Each motor mount on the drone is a shallow pot, open underneath, where the motor's leads come in. Please close it. The cover must keep twigs and fingers off the leads but let cooling air through to the motor, and it must come off with a hand tool.

From the motor's axis: the pot has a round recess 69 mm across and 2.6 mm deep. At its floor stand four bosses, 6 mm across, with M2.5 threads at radius 32, on the diagonals. Button heads for that thread are 1.4 mm high. Nothing may stand below the pot's rim, because the folded arms get pushed about in a vehicle locker.

There is no load beyond handling. We make 600 a year.

Depth decides the thickness. The recess is 2.6 mm deep and a button head takes 1.4 mm, so a 1 mm sheet leaves the heads 0.2 mm inside the rim. Phenolic laminate is stiff enough at that thickness for handling, doesn't conduct if a lead chafes, and is quickly routed.

The disc is 68.6 mm across, 0.2 mm clear of the recess all round. Four 2.7 mm holes at radius 32 meet the bosses. They leave only about 1 mm of sheet to the edge, which is the part's weak spot: the screws should be no more than snug.

Three slots, 30 x 4 mm and 10 mm apart, let air through. At 4 mm wide they keep out fingers and most twigs, and they stay well inside the ring of screws.

The part in build123d (millimetres):

```python
"""Mount cover."""

import math
from build123d import *

CLEAR = {2.5: 2.7, 3: 3.2}
POT_D = 72
POT_WALL = 1.5
COVER_SCREW_R = 32
COVER_T = 1
COVER_PLAY = 0.2


def polar(r, angle):
    return r * math.cos(math.radians(angle)), r * math.sin(math.radians(angle))


COVER_SCREWS = [polar(COVER_SCREW_R, 45 + 90 * k) for k in range(4)]


def plate(outline, holes, thickness):
    with BuildPart() as part:
        with BuildSketch():
            add(outline)
            for d, places in holes.items():
                with Locations(*places):
                    Circle(d / 2, mode=Mode.SUBTRACT)
        extrude(amount=thickness)
    return part.part


def mount_cover_plan():
    with BuildSketch() as cover:
        Circle(POT_D / 2 - POT_WALL - COVER_PLAY)
        with GridLocations(10, 0, 3, 1):  # cooling air
            SlotOverall(30, 4, rotation=90, mode=Mode.SUBTRACT)
    return cover.sketch, {CLEAR[2.5]: COVER_SCREWS}, COVER_T


result = plate(*mount_cover_plan())
```
